- Takes 350 A of welding return from a slowly turning steel shaft to two fixed brushes, without a pause.
- Datum: a shoulder on the shaft, 54.96 in diameter (z = 0).
- Shaft beyond the shoulder: 44.96 in diameter to z = 24, a relief to z = 28, then an M45x1.5 thread to z = 42. A locknut, 65 in diameter and 13 long, holds the collector.
- Brushes: together a ring of 116 outside and 72 inside, pressed endwise against the face on the locknut's side with about 115 N.
- Bearing: its inner ring, 69 in diameter, ends at z = -5.7, and the shaft floats 5 each way.
- It must not creep round on the shaft; a tool can reach it from the side.
- Speed: 12 turns a minute. Closed column, 40 °C, carbon dust.
- Make 60 a year.

The collector needs a flat running face, a good grip on the shaft, and a metal that conducts and turns cleanly. Brass C360 is such a metal, and at 60 a year the piece is simply turned from bar, running face and all. The grip comes from the locknut and a set screw.

The length is 26 mm: past the plain seat's end at 24 mm, so the locknut pulls on the collector, and short of the thread at 28 mm. The running disc is 120 mm in diameter, 2 mm wider than the brushes all round, and 12 mm thick. The locknut fits inside the brush ring with 3.5 mm to spare.

Towards the bearing the piece narrows to a 69 mm hub, 14 mm long. Its wall is (69 - 45) / 2 = 12 mm, which holds a 12 mm long M6 set screw flush. The screw sits in the middle of the hub and stops creep. The 45 mm bore has a 1 mm lead-in at the shoulder's end.

The model, in FreeCAD:

```python
"""Collector."""

import FreeCAD as App
import Part
from FreeCAD import Vector

LEAD = 0.5  # chamfer on the outer edges of hub and disc
BIG_LEAD = 1  # lead-in of the bore
COLLECTOR_SEAT = 45
COLLECTOR_D, COLLECTOR_L, COLLECTOR_HUB, COLLECTOR_HUB_L = 120, 26, 69, 14


def half_section(points):
    """The outline (radius, height) of a turned piece."""
    corners = [Vector(r, 0, z) for r, z in points]
    return Part.Face(Part.makePolygon(corners + corners[:1]))


def collector_section():
    hub, rim, bore = COLLECTOR_HUB / 2, COLLECTOR_D / 2, COLLECTOR_SEAT / 2
    outside = [(hub - LEAD, 0), (hub, LEAD), (hub, COLLECTOR_HUB_L), (rim - LEAD, COLLECTOR_HUB_L), (rim, COLLECTOR_HUB_L + LEAD), (rim, COLLECTOR_L - LEAD),
               (rim - LEAD, COLLECTOR_L)]
    return outside, [(bore + BIG_LEAD, 0), (bore, BIG_LEAD), (bore, COLLECTOR_L)]


outside, bore = collector_section()
ring = half_section(outside + bore[::-1]).revolve(Vector(0, 0, 0), Vector(0, 0, 1), 360)

# radial hole through the hub wall, 1 mm longer than the hub radius
hole = Part.makeCylinder(6 / 2, COLLECTOR_HUB / 2 + 1, Vector(0, 0, COLLECTOR_HUB_L / 2), Vector(-1, 0, 0))

result = ring.cut(hole)
Part.show(result)
```
